Brace the right-hand mast tube of an indoor robot against its deck plate. A matching brace stands on the left.

Datum: deck's top face, the tube's outer side face (x = 0, outward positive) and the tube's centre line (y = 0, rearward positive).

- Tube: 40 mm along y. Fixing points for M5 at y = ±10, z = 34, and at y = 0, z = 91.
- Deck: 5 mm steel with M5 threads at x = 17, y = -7 and y = 83.
- Room: the head of an M6 deck screw begins at x = 27, centred on y = -20; a computer begins at x = 30, a circuit board at y = 118.
- A 50 N push at the screen's top gives 29 N·m fore and aft on this side. Pushed sideways, it pulls up with 540 N on the line of the deck threads.
- Dry indoor air; 800 a year.

Two faces at right angles, with holes in both, call for one bent sheet. Laser cutting suits 800 a year without a die. I choose 2.5 mm steel, zinc-plated.

The sideways pull sets the thickness. The front screw stands beside the tube and takes 540 N × 83/90 = 498 N of it. The foot is clamped flat there and held square at the upright, so it bends in an S over the 14.5 mm between them: 498 N × 7.25 mm = 3.6 N·m. The screw lies 15 mm from the foot's front end, so I count only a strip 30 x 2.5 mm: about 116 N/mm². DC01 sheet yields at 140 N/mm² or more, so it holds, with little to spare.

Fore and aft, the deck threads are 90 mm apart, so 29 N·m puts only about 320 N on each screw.

The upright is 106 mm high and covers all three tube holes. Behind the tube it slopes down to 18 mm at its rear end, 100 mm behind the tube's centre, so it braces like a triangle without a full plate's weight. The foot reaches 26 mm out, 1 mm short of the M6 screw's head and 4 mm short of the computer. All holes are 5.5 mm for M5.

The model, in OpenSCAD:

```openscad
// Gusset right. The deck's top is z = 0; the tube's outer side face lies at x = 36, its centre line at y = -38.

$fn = 96;

FAR = 200;
EPS = 1;
CLEAR_5 = 5.5;
PLATE_T = 5;
BRACKET_T = 2.5;
UPPER_Z = 189;
DECK = UPPER_Z + PLATE_T;
MAST_X = 26;
MAST_Y = -38;
MAST_W = 20;
MAST_D = 40;
MAST_SIDE = MAST_X + MAST_W / 2;
MAST_FRONT = MAST_Y - MAST_D / 2;
MAST_REAR = MAST_Y + MAST_D / 2;
MAST_ROWS = [MAST_Y - MAST_D / 4, MAST_Y + MAST_D / 4];
FOOT_SCREW_Z = DECK + 34;
GUSSET_END = 62;
GUSSET_H = 106;
GUSSET_FEET = [[53, -45], [53, 45]];
FOOT_SCREWS = [for (y = MAST_ROWS) [y, FOOT_SCREW_Z]];
GUSSET_SCREW = [MAST_Y, 285];

t = BRACKET_T;
start = MAST_FRONT - 2;
foot = GUSSET_FEET[0][0] + 9 - MAST_SIDE;

// A rectangle from [low, low] to [w, h] with its lowest corner rounded.
module rounded_corner(low, w, h, r) {
    hull() {
        translate([low + r, low + r]) circle(r);
        translate([low, h - 1]) square([w - low, 1]);
        translate([w - 1, low]) square([1, h - low]);
    }
}

// The section of an angled sheet, bent to an inside radius of t.
module folded(t, w, h) {
    difference() {
        rounded_corner(0, w, h, 2 * t);
        rounded_corner(t, w + EPS, h + EPS, t);
    }
}

// The side view; its lower end runs on below the deck's top, so only the upper corners are round.
module outline() {
    offset(r = 5) offset(delta = -5)
        polygon([
            [start, -20], [GUSSET_END, -20], [GUSSET_END, 18],
            [MAST_REAR, GUSSET_H], [start, GUSSET_H]
        ]);
}

// Round holes through both sides of the XY plane.
module holes(points, d) {
    for (p = points)
        translate(p) cylinder(d = d, h = FAR, center = true);
}

difference() {
    intersection() {
        translate([MAST_SIDE, 0, 0])
            rotate([90, 0, 0])
                linear_extrude(200, center = true)
                    folded(t, foot, GUSSET_H + EPS);
        rotate([90, 0, 90])
            linear_extrude(200, center = true)
                outline();
    }
    holes(GUSSET_FEET, CLEAR_5);
    rotate([90, 0, 90])
        holes([for (p = concat(FOOT_SCREWS, [GUSSET_SCREW])) [p[0], p[1] - DECK]], CLEAR_5);
}
```
